The moving half of our contactor's AC magnet is a riveted stack, 14 mm thick. You design its sheet; we use 8.4 million a year.

Datum is the back edge and the centre line. The pole faces lie 23.9 mm from the back. They meet a fixed core with a 12 mm centre leg and outer legs from 18.5 to 26 mm on either side. The centre leg runs inside a coil, in a bore 12.4 mm wide at its narrowest there. A return spring, 21.4 mm outside, surrounds that leg and presses on the yoke 7.0 mm from the back.

The back edge lies against a plastic carrier. A spring leaf of 6 x 0.5 mm holds it there: it passes through the stack on the centre line, its upper face 1.0 mm from the back, and bows down a little toward its ends. It transmits 12.4 N.

Four 2 mm rivets hold the stack. Peak flux density in the centre leg is 1.3 T at 50 Hz. The stack should be light, as it strikes the core a million times.

Alternating flux asks for thin insulated sheet: 0.5 mm M400-50A with a phosphate coat, blanked in a compound die. The poles are ground once the stack is riveted. This takes off 0.3 mm, so all three legs are blanked to 24.2 mm from the back. Blanked at the finished 23.9 mm, they would come out 0.3 mm short.

The E is 52 mm wide with a 7 mm yoke. Beside a 2.1 mm rivet hole 4.9 mm remains for half the centre leg's flux, at 1.3 x 6 / 4.9 = 1.6 T. The 12.5 mm windows leave room for the return spring.

A slot of 6.6 x 1.1 mm lets the leaf through and leaves a 1 mm web at the back. The leaf is bowed and touches the middle sheets first. If only two of them carry the 12.4 N, the web's bending stress is 12.4 x 6.6 / 12 / 0.167 = 41 MPa, which is low for this steel.

The outer corners are cut by 4 mm. Little flux runs there, and the stack gets lighter.

CAD program (OpenSCAD, mm):

```openscad
// Armature lamination.

$fn = 96;

PLAY = 0.2;
SHEET = 0.5;
YOKE = 7;
CENTRE_LEG = 12;
OUTER_LEG_Y = [18.5, 26];
POLE_Z = 21.5;
ARMATURE_TOP = 50;
STROKE = 4.6;
RIVET_D = 2;
RIVETS_Y = [-21, -8, 8, 21];
RETAINER_W = 6;
RETAINER_SLOT_Z = [47.9, 49];

module rounded_rect(size, r) {
    offset(r) offset(delta = -r) square(size, center = true);
}

// An E on its back, with cut corners and rivet holes.
module draw_e(height, corner) {
    end = OUTER_LEG_Y[1];
    window = OUTER_LEG_Y[0] - CENTRE_LEG / 2;
    difference() {
        polygon([
            [corner - end, 0], [end - corner, 0], [end, corner],
            [end, height], [-end, height], [-end, corner]
        ]);
        for (side = [-1, 1])
            translate([side * (CENTRE_LEG + window) / 2, YOKE + height / 2])
                rounded_rect([window, height], 0.3);
        for (y = RIVETS_Y)
            translate([y, YOKE / 2])
                circle(r = RIVET_D / 2 + 0.05);
    }
}

stock = 0.3; // left on the poles, ground off once the stack is riveted

slot_height = RETAINER_SLOT_Z[1] - RETAINER_SLOT_Z[0];

module retainer_slot() {
    translate([0, ARMATURE_TOP - RETAINER_SLOT_Z[1] + slot_height / 2])
        rounded_rect([RETAINER_W + 3 * PLAY, slot_height], 0.25);
}

module lamination() {
    linear_extrude(SHEET)
        difference() {
            draw_e(ARMATURE_TOP - POLE_Z - STROKE + stock, 4);
            retainer_slot();
        }
}

lamination();
```
